- Long right-hand wall of an outdoor transformer case; it also holds in a resin filling poured up to 580 mm, behind a bulkhead that is welded across the case 150 mm back. Walls are propped during the pour.
- Datum: front face of the case, and the ground. The wall spans 0 to 735 mm back and 50 to 684 mm up. Floor and back sheets butt against its inner face and are welded.
- Front cover: M6 screws in a column 10 mm in from the wall's outer face, at heights 101, 229, 369, 509 and 637. Its foam seal needs a flat seat.
- Lid: rests on a foam strip lying 5 to 15 mm in from the outer face.
- Lifting: two M12 bolts, 405 back, at 602 and 652 up. A pad outside and a rib inside spread 3400 N.
- Optional cable entries 56 back: 50 mm across at 515 up, 63 mm at 195 up. Closed unless used, opened on site without a drill.
- Rain, sun; 300 a year.

This is a large flat panel with two sealing edges, so I cut it from 2 mm S235 and fold it; 300 a year doesn't pay for a press tool. The front edge turns in 22 mm, enough to carry the screw column 10 mm from the outside. Its five 8.7 mm holes take M6 clinch nuts, because 2 mm of sheet is too thin to tap. Their edges lie only 1.65 mm from the bend, where folding would pull them out of round and spoil the nuts' grip, so they are cut as 4 mm pilots and opened to 8.7 mm after the fold. The top edge turns in 15 mm, just to the inner side of the lid's foam. Both flanges stop 5 mm short of the shared corner, so the two bends don't collide; that gap is welded shut later.

The lifting bolts pass 13.5 mm holes. The sheet isn't meant to take their pull alone: pad and rib clamp it between them.

Each optional entry is a knockout, sheared round all but one tab and pushed 1.5 mm inward. It stays closed until someone knocks it out.

The part in OpenSCAD (millimetres):

```openscad
// Right wall. x = 0 is the case's middle plane, 190 from the wall's outer face; y = 0 is the case's front face, and z = 0 the ground.

$fn = 96;

CASE_W = 380;
CASE_D = 735;
CASE_TOP = 684;
SHEET = 2;
BEND_R = 2;
FRONT_FLANGE = 22;
TOP_FLANGE = 15;
CORNER_RELIEF = 5;
HALF_W = CASE_W / 2;
INNER_X = HALF_W - SHEET;
RUNNER_H = 50;
SCREW_X = 180;
SCREW_MID_Z = 369;
SCREW_STEPS = [-268, -140, 0, 140, 268];
SCREW_ZS = [for (step = SCREW_STEPS) SCREW_MID_Z + step];
CLINCH_HOLE = 8.7;
LIFT_Y = 405;
LIFT_BOLT_ZS = [652, 602];
LIFT_HOLE = 13.5;  // M12 clearance
ENTRY_Y = 56;
SUPPLY_HUB = [ENTRY_Y, 515, 50];  // y, z, hole
LOAD_HUB = [ENTRY_Y, 195, 63];
KNOCKOUTS = [SUPPLY_HUB, LOAD_HUB];  // level with the supply and load cables' entries in the left wall
KNOCKOUT_STEP = 1.5;
eps = 0.01;

function arc(centre, r, from, to, steps = 24) =
    [for (i = [0:steps])
        let (a = from + (to - from) * i / steps)
        centre + r * [cos(a), sin(a)]];

// Section of a strip with one square bend of inside radius BEND_R.
// The outside corner is at the origin; the flange runs along -x and the leg along +y.
module bent_section(flange, leg) {
    outer_r = BEND_R + SHEET;
    centre = [-outer_r, outer_r];
    polygon(concat(
        [[-flange, 0]],
        arc(centre, outer_r, -90, 0),
        [[0, leg], [-SHEET, leg]],
        arc(centre, BEND_R, 0, -90),
        [[-flange, SHEET]]
    ));
}

// A cylinder along x, from x0 to x1
module x_cylinder(d, x0, x1, y, z) {
    translate([x0, y, z])
        rotate([0, 90, 0])
            cylinder(d = d, h = x1 - x0);
}

// A long wall with its front and top flanges
module side_wall() {
    difference() {
        union() {
            translate([INNER_X, CORNER_RELIEF, RUNNER_H])
                cube([SHEET, CASE_D - CORNER_RELIEF, CASE_TOP - CORNER_RELIEF - RUNNER_H]);

            // Front flange
            translate([HALF_W, 0, RUNNER_H])
                linear_extrude(CASE_TOP - CORNER_RELIEF - RUNNER_H)
                    bent_section(FRONT_FLANGE, CORNER_RELIEF + eps);

            // Top flange
            translate([HALF_W, CASE_D - CORNER_RELIEF, CASE_TOP])
                rotate([90, 0, 0])
                    linear_extrude(CASE_D - 2 * CORNER_RELIEF)
                        mirror([0, 1])
                            bent_section(TOP_FLANGE, CORNER_RELIEF + eps);
        }

        for (z = LIFT_BOLT_ZS)
            x_cylinder(LIFT_HOLE, INNER_X - eps, HALF_W + eps, LIFT_Y, z);

        for (z = SCREW_ZS)
            translate([SCREW_X, SHEET + eps, z])
                rotate([90, 0, 0])
                    cylinder(d = CLINCH_HOLE, h = SHEET + 2 * eps);
    }
}

// Two closed knockouts
// Each slug is sheared through all round but for one tab, and pushed inward; the cut has no width and isn't drawn
difference() {
    union() {
        side_wall();
        for (hub = KNOCKOUTS)
            x_cylinder(hub[2], INNER_X - KNOCKOUT_STEP, HALF_W - KNOCKOUT_STEP, hub[0], hub[1]);
    }
    for (hub = KNOCKOUTS)
        x_cylinder(hub[2], HALF_W - KNOCKOUT_STEP, HALF_W + eps, hub[0], hub[1]);
}
```
